Fifty thousand covers a year are needed to close the top, front and ends of a living-room signal box, and each must take a 100 N hand on top. From the middle of the base's underside (x right, y rearward, z up, mm), the base offers bare end tabs with faces at x ±68.89 and M3 threads at y ±24.5, z 6.5, a painted front lip at y −28.24, and a rear wall with its face at y 29.5 and its top at z 16.85. The cover goes on last, over 3 mm lamps at x −16.5, −7.3, 1.9, 11.1 and 22.5, z 12.7, a 4 mm infrared lens at x −42.8, z 13.4, and an 8.6 mm button at x 39, z 11.6, with its face at y −32.5 and an 11.2 mm flange that must stay inside; nothing inside rises above z 17.2.

The button sticks out forwards, so the cover has to come down ahead of its place and slide back. That rules out a full rear wall. A 4.8 mm lip closes the rear edge instead, flush with the base's wall and 0.35 mm above it.

One 0.91 mm galvanised sheet makes the top, front, ends and lip. At this volume it comes from a progressive die and is powder-coated outside. All bends share a 0.75 mm inside radius, and the corners stay open by 0.25 mm.

The ends clear the bare tabs by 0.2 mm a side, and the front clears the painted lip by 0.35 mm. The button's hole is 9.6 mm: about 0.5 mm of play a side, yet 0.8 mm a side smaller than the flange. Lamp holes are 3.8 mm, the infrared hole 5.5 mm and the screw holes 3.6 mm.

With its edges held, the top sags about 0.4 mm under 100 N at its middle, and the rear lip can first sink 0.35 mm onto the base's wall. There is 3.9 mm of room above the flange.

The model, in CadQuery:

```python
"""Cover."""

import math

import cadquery as cq

WIDTH, DEPTH, HEIGHT = 140, 59, 22
SHEET = 0.91  # galvanised; order it in mm, as 20 gauge is 0.91 in bare steel but 1.01 in galvanised
BEND_R = 0.75
BEND_OUT = BEND_R + SHEET
CORNER_R = 0.45  # corners of the blanks
SEAM = 0.25  # between the cover's walls at its corners
COVER_LIP = 4.8  # the cover's rear lip, flush over the base's rear wall
COVER_WALL_W = WIDTH - 2 * (SHEET + SEAM)
SCREW_Y, SCREW_Z, SCREW_HOLE = 24.5, 6.5, 3.6  # the right end mirrors the left
LAMP_X, LAMP_PITCH, POWER_X, LAMP_HOLE = -16.5, 9.2, 22.5, 3.8
INPUT_XS = [LAMP_X + i * LAMP_PITCH for i in range(4)]
IR_X, IR_Z, IR_HOLE = -42.8, 13.4, 5.5
BUTTON_X, BUTTON_HOLE = 39, 9.6
BOARD_T = 1.6
POST_H = 6
BOARD_TOP = POST_H + BOARD_T
LAMP_AXIS = 5.1
LAMP_Z = BOARD_TOP + LAMP_AXIS
SWITCH_AXIS = 4
BUTTON_Z = BOARD_TOP + SWITCH_AXIS
COVER_FLANGES = [
    *[(angle, WIDTH / 2, 0, DEPTH - 2 * BEND_OUT, DEPTH, HEIGHT) for angle in (90, -90)],
    (180, DEPTH / 2, 0, WIDTH - 2 * BEND_OUT, COVER_WALL_W, HEIGHT),
    (0, DEPTH / 2, 0, WIDTH - 2 * BEND_OUT, COVER_WALL_W, COVER_LIP),
]


def flange(angle, reach, shift, root, width, height):
    """A square bend and its wall, rising from a panel that lies on z = 0."""
    s = math.sqrt(0.5)
    bend = (
        cq.Workplane("YZ")
        .moveTo(0, 0)
        .threePointArc((BEND_OUT * s, BEND_OUT * (1 - s)), (BEND_OUT, BEND_OUT))
        .lineTo(BEND_R, BEND_OUT)
        .threePointArc((BEND_R * s, BEND_OUT - BEND_R * s), (0, SHEET))
        .close()
        .extrude(root / 2, both=True)
    )
    wall = (
        cq.Workplane("XZ", origin=(0, BEND_OUT, 0))
        .center(0, (BEND_OUT + height) / 2)
        .rect(width, height - BEND_OUT)
        .extrude(SHEET)
        .edges("|Y and >Z")
        .fillet(CORNER_R)
    )
    return (
        bend.union(wall)
        .translate((shift, reach - BEND_OUT, 0))
        .rotate((0, 0, 0), (0, 0, 1), angle)
    )


FRONT_HOLES = [*[(x, LAMP_Z, LAMP_HOLE) for x in (*INPUT_XS, POWER_X)], (IR_X, IR_Z, IR_HOLE), (BUTTON_X, BUTTON_Z, BUTTON_HOLE)]

cover = cq.Workplane("XY").box(
    WIDTH - 2 * BEND_OUT, DEPTH - 2 * BEND_OUT, SHEET, centered=(True, True, False)
)
for sizes in COVER_FLANGES:
    cover = cover.union(flange(*sizes))
cover = cover.rotate((0, 0, 0), (0, 1, 0), 180).translate((0, 0, HEIGHT))

for x, z, d in FRONT_HOLES:
    cover = cover.cut(
        cq.Workplane("XZ", origin=(0, -DEPTH / 2, 0))
        .center(x, z)
        .circle(d / 2)
        .extrude(-SHEET)
    )

cover = cover.cut(
    cq.Workplane("YZ")
    .pushPoints([(-SCREW_Y, SCREW_Z), (SCREW_Y, SCREW_Z)])
    .circle(SCREW_HOLE / 2)
    .extrude(WIDTH / 2, both=True)
)

result = cover
```
